Design a hand lever that locks a sliding table top, worked by a finger from under the frame.

It turns on an M6 bolt, our datum, flat against the inner face of an upright rail. The rail reaches 26 mm above the datum and 66 mm below. To the left, 42 mm from the datum, hangs a 2 mm notched plate, edge on to the rail. Its lower edge is 28.5 mm above the datum and the notch's roof 39 mm. At 34 mm above the datum the notch is 7 mm wide, and the side that presses on the lever stands 3 mm from the rail's inner face; this side leans 8 degrees toward the rail as it rises. Locked, the lever must reach 34 mm up inside the notch; 20 degrees of swing must free it. A stop screw with an 8 mm head sits 21.4 mm right and 17.8 mm below.

The plate can press the lever toward the rail with 200 N. From 11 mm above the datum upward, other parts come within 8 mm of the rail.

Dry rooms, 20,000 a year.

The lever is a flat blank of 3 mm S235 with one bend, zinc plated. An arm runs up and left from the pivot to a blade 20 mm wide and 12 mm high, which passes the notched plate by 5 mm. A 20 degree swing lowers it about 7 mm clear of the plate.

The pull acts at the blade's top edge, 8 mm above the rail that backs it. Taking only 20 mm of width, bending is 200 × 8 / (20 × 3² / 6) = 53 MPa. The blade stays flat and thin, because only 8 mm is free up there.

Below the pivot a 20 mm wide handle hangs plumb when locked and ends 2 mm above the rail's lower edge: out of sight, within reach. Its finger tab, 28 mm long and 18 mm deep, is bent away from the rail. The 6.4 mm pivot hole turns freely on the M6 bolt.

The part in CadQuery (millimetres):

```python
"""Catch lever. Locked, with its pivot at the origin and the handle hanging plumb."""

import cadquery as cq

FLANGE_R = 3  # corners of bent flanges
LEVER_T = 3
LEVER_W = 20
LEVER_L = 64
LEVER_Y = 42
LEVER_Z = 688
BLADE_Z, BLADE_L, BLADE_H, BLADE_PAST = 722, 20, 12, 6
GRIP_L = 28
GRIP_H = 18
PIVOT_HOLE = 6.4
TIP_X, TIP_Y = -LEVER_Y - BLADE_PAST, BLADE_Z - LEVER_Z
LEVER = [(LEVER_W / 2, 8, 10), (TIP_X + BLADE_L, TIP_Y, 5), (TIP_X, TIP_Y, 3), (TIP_X, TIP_Y - BLADE_H, 5),
         (-LEVER_W / 2, -8, 8), (-LEVER_W / 2, -LEVER_L, 5)]
GRIP_BEND, GRIP_Y = LEVER_W / 2 + LEVER_T, [-LEVER_L, GRIP_L - LEVER_L]
GRIP_ROOT = (LEVER_W / 2, GRIP_Y[1], 2)


def plate(corners, thickness):
    """Flat plate with the pivot hole, each corner rounded to its own radius."""
    body = (
        cq.Workplane("XY")
        .polyline([(x, y) for x, y, _ in corners]).close()
        .moveTo(0, 0).circle(PIVOT_HOLE / 2)
        .extrude(thickness)
    )
    for x, y, radius in corners:
        if radius:
            corner = cq.selectors.NearestToPointSelector((x, y, thickness / 2))
            body = body.edges("|Z").edges(corner).fillet(radius)
    return body


def flange(length, width, thickness, radii=1):
    """Bent toward +z off the plate, at an inside radius of so many thicknesses."""
    outside = GRIP_BEND + (radii + 1) * thickness
    inside = outside - thickness
    root = outside - (radii + 2) * thickness
    middle = sum(GRIP_Y) / 2
    return (
        cq.Workplane("XZ", origin=(0, middle, 0))
        .polyline([(root, 0), (outside, 0), (outside, width), (inside, width), (inside, thickness), (root, thickness)])
        .close()
        .extrude(length / 2, both=True)
        .edges("|Y").edges(cq.selectors.NearestToPointSelector((outside, middle, 0)))
        .fillet((radii + 1) * thickness)
        .edges("|Y").edges(cq.selectors.NearestToPointSelector((inside, middle, thickness)))
        .fillet(radii * thickness)
        .edges("|X").edges(">Z").fillet(FLANGE_R)
    )


lever = plate([*LEVER, *[(GRIP_BEND, y, 0) for y in GRIP_Y], GRIP_ROOT], LEVER_T)

result = lever.union(flange(GRIP_L, GRIP_H, LEVER_T))
```
